To keep a robot's bridge square, one shaft drives a toothed belt at each of its ends. With x from the machine's middle, the belts run at -255 and 255 mm and the motor's belt at -238.5 mm, all on pulleys of 8 mm bore and 6.37 mm pitch radius whose M3 set screws stand at x -247, -230.5 and 247; ball bearings of 8 mm bore have their outer faces at -226.5 and 243. The shaft must fit between posts at x -260 and 260, passes on 0.33 N m at peak, half to each end, and is needed 40 times a year in a dry room.

Both bridge ends must move alike, so twist matters more than strength. I use C45 bar, 8 mm in diameter to suit the bearings and pulleys. Half the peak torque, 166 N mm, over the 494 mm from the motor's belt to the far one twists it by 166 x 494/(80,000 x 402) = 0.0025 rad. At the pulley's radius that is under 0.02 mm.

The bar is sawn to 518 mm, 1 mm short of each post, and ground centreless to h6 over its whole length, so bearings and pulleys slide on from the ends. Chamfers of 0.5 mm lead them on.

Three flats, 8 mm long and 0.5 mm deep, receive the set screws, so that burrs don't lock the pulleys and the screws can't slip round. All lie in one plane, which sets the two bridge pulleys alike.

CAD program (build123d, mm):

```python
"""Cross shaft. It lies along z, which is the machine's x, from the machine's middle."""

from build123d import *

SIDES = (-1, 1)  # left, right
CUT = Mode.SUBTRACT
PULLEY_HUB = 7
PULLEY_FACE = 7
PULLEY_MIDDLE = PULLEY_HUB + 1 + PULLEY_FACE / 2
Y_BELT_X = 255
SHAFT_D, SHAFT_L, SHAFT_CHAMFER = 8, 518, 0.5
SHAFT_FLAT, SHAFT_FLAT_L = 3.5, 8  # from the axis, and along it
DRIVE_BELT_X = -238.5


def middle(span):
    return (span[0] + span[1]) / 2


def size(span):
    return span[1] - span[0]


def about(width, centre=0):
    return centre - width / 2, centre + width / 2


def block(x, y, z, mode=Mode.ADD):
    with Locations((middle(x), middle(y), middle(z))):
        Box(abs(size(x)), abs(size(y)), abs(size(z)), mode=mode)


def contour(corners, mode=Mode.ADD):
    with BuildSketch() as shape:
        Polygon(*[corner[:2] for corner in corners], align=None)
        for u, v, *radius in corners:
            if radius:
                fillet(shape.vertices().sort_by_distance((u, v, 0))[0], radius[0])
    add(shape.sketch, mode=mode)


def turned(profile):
    """Revolves corners (radius, z) about z."""
    with BuildSketch(Plane.XZ) as section:
        contour(profile)
    revolve(section.sketch, axis=Axis.Z)


SHAFT_FLATS = [s * (Y_BELT_X - PULLEY_MIDDLE + PULLEY_HUB / 2) for s in SIDES] + [DRIVE_BELT_X + PULLEY_MIDDLE - PULLEY_HUB / 2]

r, end = SHAFT_D / 2, SHAFT_L / 2
with BuildPart() as shaft:
    turned([(0, -end), (r - SHAFT_CHAMFER, -end), (r, SHAFT_CHAMFER - end), (r, end - SHAFT_CHAMFER), (r - SHAFT_CHAMFER, end), (0, end)])
    for z in SHAFT_FLATS:  # one for each pulley's set screw
        block((SHAFT_FLAT, r), about(SHAFT_D), about(SHAFT_FLAT_L, z), CUT)

result = shaft.part
```
